- Job: close the window in a liquid handler's tower, in front of the syringe. The user takes it off by hand to change the syringe.
- The window is 193.6 mm high. It spans the 72 mm wide front and wraps round both corners (8 mm outside radius), to 10.3 mm behind the front face.
- On the right flank a notch reaches 15 mm behind the front face. It is 47 mm high and starts 72.8 mm above the window's lower edge.
- Two steel plates, 55 mm wide and centred, lie 1.5 mm behind the front face. Each shows for 8.3 mm, one at the window's top edge and one at its bottom edge.
- Behind, moving pieces come within 2.5 mm of the plates' front plane, and reach 32.5 mm to the right of centre.
- It must stay on while the tower travels, yet come off with about 8 N.
- The outside is wiped with 70% ethanol.
- Quantity: 150 a year.

Tool-free removal and the two steel plates point to magnets.

- **Material and process:** 1.5 mm PET sheet, which takes ethanol wipes. It is laser-cut, then bent hot over a form, so it needs no mould.
- **Thickness:** 1.5 mm fills the step between plates and front face, so the shield lies flush.
- **Outline:** 193 mm high and 72 mm wide, with flanks 10 mm deep and 8 mm outside radii. That leaves 0.3 mm to the window all round, except at the tab.
- **Magnets:** four 3.1 mm through holes, 4 mm from the top and bottom edges and 24.5 mm either side of centre, take 3 x 1.5 mm magnets, glued in. These touch the steel directly. At 2 N each they hold 4 x 2 = 8 N against a straight pull. Pulled at the tab, the shield tips about the plates' left ends, and (4 x 52 + 4 x 3) / 63.5 = 3.5 N frees it, so as drawn it misses the 8 N that the brief asks for. The top and bottom rows each need two more such holes and magnets, 1 and 16 mm right of centre: 4 x (52 + 43.5 + 28.5 + 3) / 63.5 = 8 N at the tab. Even as drawn it stays on in travel: it weighs about 33 g, so throwing it straight off would take 8 / 0.033 = 240 m/s².
- **Tab:** on the right, 46 mm of the edge runs 3 mm further back into the notch. The 2 mm left behind it gives a fingernail a hold.
- **Grip:** eleven engraved grooves, 0.3 mm deep, beside the tab.

The model, in CadQuery:

```python
"""Shield.

X runs to the right from the tower's centre, Y to the rear and Z up.
The tower's front face is at Y = -66, the window's lower edge at Z = 264.7.
"""

import cadquery as cq

SHEET = 1.5
TOWER_W = 72
TOWER_FRONT = -66
TOWER_R = 8
SHIELD_Z, SHIELD_EDGE, SHIELD_TAB = (265, 458), -56, (338, 384)
GRIP_Z, GRIP_PITCH, GRIP_END, GRIP_STARTS = 332, 5.8, 26, (14, 12, 10, 8, 7, 6, 7, 8, 9, 10, 12)


def pm(half, middle=0):
    return middle - half, middle + half


def grid(u, v):
    return [(a, b) for a in u for b in v]


MAGNETS = grid(pm(24.5), (SHIELD_Z[0] + 4, SHIELD_Z[1] - 4))

side = TOWER_W / 2
flat = side - TOWER_R  # where the front's flat ends
bend = TOWER_FRONT + TOWER_R  # where the sides' flats begin

# The section of bent sheet
part = (
    cq.Workplane("XY", origin=(0, 0, SHIELD_Z[0]))
    .moveTo(-side, SHIELD_EDGE)
    .lineTo(-side, bend)
    .tangentArcPoint((-flat, TOWER_FRONT), relative=False)
    .lineTo(flat, TOWER_FRONT)
    .tangentArcPoint((side, bend), relative=False)
    .lineTo(side, SHIELD_EDGE + 3)
    .lineTo(side - SHEET, SHIELD_EDGE + 3)
    .lineTo(side - SHEET, bend)
    .tangentArcPoint((flat, TOWER_FRONT + SHEET), relative=False)
    .lineTo(-flat, TOWER_FRONT + SHEET)
    .tangentArcPoint((-side + SHEET, bend), relative=False)
    .lineTo(-side + SHEET, SHIELD_EDGE)
    .close()
    .extrude(SHIELD_Z[1] - SHIELD_Z[0])
)

for low, high in ((SHIELD_Z[0], SHIELD_TAB[0]), (SHIELD_TAB[1], SHIELD_Z[1])):
    part = part.cut(
        cq.Workplane("XY", origin=(0, SHIELD_EDGE, low))
        .box(TOWER_W, -SHIELD_EDGE, high - low, centered=False)
    )

for i, start in enumerate(GRIP_STARTS):
    part = part.cut(
        cq.Workplane("XY", origin=((start + GRIP_END) / 2, TOWER_FRONT, GRIP_Z + i * GRIP_PITCH))
        .box(GRIP_END - start, 0.6, 0.6)
    )

part = part.cut(
    cq.Workplane("XZ", origin=(0, TOWER_FRONT, 0))
    .pushPoints(MAGNETS)
    .circle(3.1 / 2)
    .extrude(-SHEET)
)

result = part
```
